Two identical bushes hold the ends of a hardened 1.8 mm gear pin in a servo's glass-filled nylon case, one in the deck and one in the lid. Each is pressed into a blind socket 3.97 mm across, flared over the first 0.3 mm, in a boss 5.8 mm across.

From the socket's floor, the nylon ends at 1.4 mm in the deck and 1.5 mm in the lid, and a steel gear turns at 1.8 mm. The gear must never rub on nylon. The pin reaches within 0.2 mm of the floor. It is pushed in by hand during assembly, and the lid is then lowered over its other end without being able to see it. At stall the more heavily loaded end pushes sideways with about 165 N. That makes 100,000 pieces a year.

Bare nylon would see 165 / (1.8 × 1.6) = 57 MPa under the pin, and the gear centres would drift as it crept. A bush of 4.0 mm spreads the same force over 4.0 × 1.05 mm between flare and chamfer, about 39 MPa, and leaves 0.9 mm of boss round it.

Brass C360 turns quickly from bar and runs well against a steel gear's end. At 1.7 mm long, the bush stands at least 0.2 mm proud of the nylon, so the gear can touch only brass, and it keeps 0.1 mm of end play.

The bore is 1.81 mm, a push fit for the pin. A 0.2 mm lead-in at the thrust face lets the lid find the pin. The other end has a 0.15 mm outer chamfer to start it in its socket.

A plain outside would hold only by its press of 4.0 − 3.97 = 0.03 mm, which slackens as the nylon creeps. So a straight knurl of 24 crests, 4.1 mm across, bites (4.1 − 3.97) / 2 = 0.065 mm into the socket's wall. Between the crests the bush stays 4.0 mm across, so the nylon still carries the pin's force over the full width. The knurl ends 1.2 mm from the chamfered end, 0.2 mm inside the deck's nylon. The chamfer runs through the crests, so that they press into the nylon and don't shave it.

CAD program (build123d, mm):

```python
"""Pin bush."""

from collections import namedtuple
from build123d import *

LEAD_IN, SMALL_LEAD_IN = 0.3, 0.2
Bush = namedtuple("Bush", "d bore_d boss_d")
PIN_BUSH = Bush(4.0, 1.81, 5.8)
BUSH_LENGTH = 1.7
BUSH_CHAMFER = 0.15
KNURL_D, KNURL_LENGTH, KNURL_CRESTS = 4.1, 1.2, 24
UP = (Align.CENTER, Align.CENTER, Align.MIN)
FLIPPED = (180, 0, 0)


def lead_in(diameter, size=LEAD_IN):
    """The cone that opens a bore at z = 0; the bore runs toward +z."""
    return Solid.make_cone(diameter / 2 + size, diameter / 2, size)


size = PIN_BUSH

with BuildPart() as bush:
    Cylinder(size.d / 2, BUSH_LENGTH, align=UP)
    # Straight knurl that bites into the nylon: sharp crests on the plain body
    crest = KNURL_D - size.d  # twice their height, so that they root in the body
    with BuildSketch():
        with PolarLocations(KNURL_D / 2, KNURL_CRESTS):
            Polygon((0, 0), (-crest, crest), (-crest, -crest), align=None)
    extrude(amount=KNURL_LENGTH)

    # The chamfer runs through body and crests
    with BuildPart(mode=Mode.SUBTRACT):
        Cylinder(size.d, 2 * BUSH_CHAMFER, align=UP)
        Cone(size.d / 2 - BUSH_CHAMFER, size.d / 2 + BUSH_CHAMFER, 2 * BUSH_CHAMFER, align=UP, mode=Mode.SUBTRACT)

    # Bore, with its lead-in at the thrust face
    Cylinder(size.bore_d / 2, BUSH_LENGTH, align=UP, mode=Mode.SUBTRACT)
    with Locations(Location((0, 0, BUSH_LENGTH), FLIPPED)):
        add(lead_in(size.bore_d, SMALL_LEAD_IN), mode=Mode.SUBTRACT)

result = bush.part
```
